A robot's counterbalance is a cylinder that pulls, with oil on the rod's side. This part closes the rod's end. Datum: the barrel's mouth, outward positive.

- Barrel: thread M65 x 1.5 from -26 to 0, and a smooth 60 mm bore beyond -31.
- A lock nut M65 x 1.5, 12 mm wide, fixes the part at any angle.
- Rod: 30 mm. It needs guiding, and sealing with a 30 x 40 x 7 u-cup.
- Two steel pipes of 30 mm join at +64, on opposite sides, and must end up vertical. They lead to gas accumulators and are welded on.
- Just past the normal stroke, the piston's 40 mm front may enter the part.
- A rubber bellows with a cuff of 84 mm, 16 mm long, fits over the outer end.
- Pressure: 350 bar at most.

At 350 bar the oil pushes the head out with 2,121 mm² x 35 MPa = 74 kN. The 26 mm of M65 thread carries that easily. The part is turned from S355, because the pipes are welded to it.

A nose reaches 44 mm into the barrel. Its O-ring sits at the inner end, so thread and relief stay dry, and the groove has room for a back-up ring. Inside runs a 44 mm gallery, which admits the piston's front and joins both 12 mm ports. Under the groove 5.7 mm of wall is left; at full pressure that sees about 155 MPa.

The shoulder stands 19 mm off the barrel. The lock nut fits between, so the head can be turned until its pipes are vertical. The body is 100 mm round the ports, where the pipes sit in shallow counterbores.

Beyond the gallery come the seal's 40 mm seat, with the oil pressing the seal onto its floor, and a 34 mm seat for a 20 mm bush. The outer end is 84 mm for the cuff.

Where the seal's floor meets the 30.2 mm rod hole, the edge is only broken, by 0.2 mm at most. The bore's usual 0.8 mm chamfer would widen the gap round the rod from 0.1 to 0.9 mm there, and at 350 bar the u-cup's heel would be pressed into it and torn. The broken edge leaves 0.3 mm at the gap's mouth, and 0.1 mm behind it.

The part in build123d (millimetres):

```python
"""Cylinder head. z runs outward along the rod, and the barrel's mouth, the brief's datum, lies at z = 448."""

import math
from typing import NamedTuple
from build123d import *

LEAD_IN = 0.8
PITCH = {3: 0.5, 4: 0.7, 5: 0.8, 6: 1, 8: 1.25, 10: 1.5, 12: 1.75, 16: 2, 20: 2.5, 24: 3}
CORD_GROOVE = (4, 2.3)
BARREL_BORE = 60
BARREL_END = 448
HEAD_M = 65
HEAD_THREAD_L = 26
HEAD_NOSE_L = 44
RELIEF_L = 5
HEAD_NUT = (85, 12)
HEAD_STEPS, PORT_X, PORT_D, GLAND_X, GALLERY_D = ((86, 484), (100, 540), (84, 556)), 512, 12, 520, 44  # diameters and their ends
ROD_D = 30
SEAL_T = 5
SEAL_SEAT = 10
SEAL_EDGE = 0.2  # the rod hole's edge is only broken, or the oil would press the seal's heel into the gap
GUIDE_BUSH = (34, 20)
BACK_UP_T = 1.4
PIPE_D = 30
PIPE_ROOT = 44
UP = (0, 0, 1)
SIDES = (1, -1)


def outline(corners):
    """A face through corners (x, y, radius); a radius that doesn't fit is made as large as it can be."""
    points, spans = [Vector(c[0], c[1]) for c in corners], []
    ways = [(b - a).normalized() for a, b in zip(points, points[1:] + points[:1])]
    halves = [math.radians(ways[k - 1].get_angle(ways[k])) / 2 for k in range(len(points))]
    backs = [c[2] * math.tan(h) for c, h in zip(corners, halves)]
    room = [min(1, (points[k] - points[k - 1]).length / max(backs[k] + backs[k - 1], 1e-9)) for k in range(len(points))]
    for k, p in enumerate(points):
        back = backs[k] * min(room[k], room[(k + 1) % len(points)])
        spans.append((p - ways[k - 1] * back, p + ways[k] * back))
    edges = []
    for k, (a, b) in enumerate(spans):
        if (a - spans[k - 1][1]).length > 1e-6:
            edges.append(Edge.make_line(spans[k - 1][1], a))
        if (b - a).length > 1e-6:
            edges.append(Edge.make_tangent_arc(a, ways[k - 1], b))
    face = Face(Wire(edges))
    return face if face.normal_at().Z > 0 else -face


def panel(x0, x1, y0, y1, radius):
    return outline([(x0, y0, radius), (x1, y0, radius), (x1, y1, radius), (x0, y1, radius)])


def spun(profile, at=(0, 0, 0), way=UP):
    """A solid of revolution from corners (radius, height), along way."""
    face = Plane.XZ * Face(Wire.make_polygon([Vector(*p) for p in profile]))
    return Plane(origin=at, z_dir=way).location * Solid.revolve(face, 360, Axis.Z)


class Holes(NamedTuple):
    at: list  # mouths
    way: tuple
    d: float  # 0 for a spot face alone
    depth: float  # of the full diameter, or of the thread
    kind: str = "drill"  # or tap, ream
    seat: tuple = ()  # spot face or counterbore: diameter, and height above the mouth
    pitch: float = 0
    sink: float = 0  # diameter of a countersink
    deep: float = 0  # depth of the drilled hole, where it isn't the usual one
    point: float = 140  # the drill's angle
    lift: float = 0  # how far a curved or slanted face rises above the mouth

    @property
    def lead(self):
        return self.pitch or PITCH[self.d]

    @property
    def drill(self):
        """Diameter and depth of the drilled hole."""
        if self.kind == "tap":
            return round(self.d - self.lead + 1e-6, 1), self.deep or self.depth + 3 * self.lead
        return (self.d - 0.3, self.deep or self.depth + 1) if self.kind == "ream" else (self.d, self.depth)

    def cutters(self):
        if not self.d:
            return [place * Solid.make_cylinder(self.seat[0] / 2, self.seat[1]) for place in self.places()]
        r, (core, deep) = self.d / 2, self.drill
        profile = [(0, self.seat[1]), (self.seat[0] / 2, self.seat[1]), (self.seat[0] / 2, 0)] if self.seat else [(0, self.lift)]
        profile += [(self.sink / 2, 0), (r, r - self.sink / 2)] if self.sink else [(r, self.lift)]
        profile += [(r, -self.depth), (core / 2, -self.depth)] if core != self.d else []
        profile += [(core / 2, -deep), (0, -deep - core / 2 / math.tan(math.radians(self.point / 2)))]
        tool = spun(profile)
        return [tool.moved(place) for place in self.places()]

    def places(self, lift=0):
        return [Plane(origin=p, z_dir=self.way).offset(lift).location for p in self.at]


def machine(*groups):
    """Takes the cuts out of the piece that is being built."""
    cuts = [cut for group in groups for cut in group.values()]
    for holes in (False, True):
        tools = [tool for cut in cuts if isinstance(cut, Holes) == holes for tool in cut.cutters()]
        if tools:
            add(tools, mode=Mode.SUBTRACT, clean=False)


def stepped(start, *steps, edge=LEAD_IN, hand=1):
    """Corners (radius, height) of steps (diameter, end) from start upward, with every outer edge chamfered; hand is -1 in a bore. A step may end with a chamfer of its own."""
    corners = []
    for k, (d, end, *own) in enumerate(steps):
        r, sizes = d / 2, [None, *(s[0] for s in steps), None]
        cut = own[0] if own else edge
        first, last = (other is None or hand * (d - other) > 2 * cut for other in (sizes[k], sizes[k + 2]))
        corners += [(r - hand * cut, start), (r, start + cut)] if first else [(r, start)]
        corners += [(r, end - cut), (r - hand * cut, end)] if last else [(r, end)]
        start = end
    return corners


def bored(start, *steps, edge=LEAD_IN):
    return stepped(start, *steps, edge=edge, hand=-1)


def cord_groove(d, start, back_up=0):
    """For an O-ring on a shaft that enters a bore of diameter d, and for a back-up ring of that thickness."""
    return d - 2 * CORD_GROOVE[1], d, start, start + CORD_GROOVE[0] + back_up


class Turned(NamedTuple):
    outside: list
    inside: list = ()
    grooves: list = ()  # floor diameter, mouth diameter, from, to

    def section(self):
        axis = [(0, self.outside[0][1]), (0, self.outside[-1][1])]
        face = Face(Wire.make_polygon([Vector(*p) for p in [*self.outside, *(self.inside or axis)[::-1]]]))
        for floor, mouth, z0, z1 in self.grooves:
            face -= panel(*sorted((floor / 2, mouth / 2 + math.copysign(1, mouth - floor))), z0, z1, 0)
        return Plane.XZ * face


HEAD_START = BARREL_END - HEAD_NOSE_L
HEAD_END = HEAD_STEPS[-1][1]
HEAD_GROOVE, SEAL_FLOOR = cord_groove(BARREL_BORE, HEAD_START + 3, BACK_UP_T), GLAND_X + SEAL_SEAT  # the oil presses the rod's seal onto the floor of its seat
HEAD_SHOULDER = BARREL_END + HEAD_NUT[1] + 2 + RELIEF_L
HEAD_RELIEF = HEAD_M - 2.4, HEAD_M, HEAD_SHOULDER - RELIEF_L, HEAD_SHOULDER
HEAD = Turned(stepped(HEAD_START, (BARREL_BORE - 0.08, BARREL_END - HEAD_THREAD_L), (HEAD_M, HEAD_SHOULDER), *HEAD_STEPS, edge=1.2),
              bored(HEAD_START, (GALLERY_D, GLAND_X), (ROD_D + 2 * SEAL_T, SEAL_FLOOR), (ROD_D + 0.2, HEAD_END - GUIDE_BUSH[1], SEAL_EDGE), (GUIDE_BUSH[0], HEAD_END)), [HEAD_GROOVE, HEAD_RELIEF])
HEAD_PORTS = {s: {"port": Holes([(s * PIPE_ROOT, 0, PORT_X)], (s, 0, 0), PORT_D, PIPE_ROOT - GALLERY_D / 2 + 3, seat=(PIPE_D + 0.2, 7))} for s in SIDES}

with BuildPart() as head:
    revolve(HEAD.section(), Axis.Z)
    machine(*HEAD_PORTS.values())

result = head.part
```
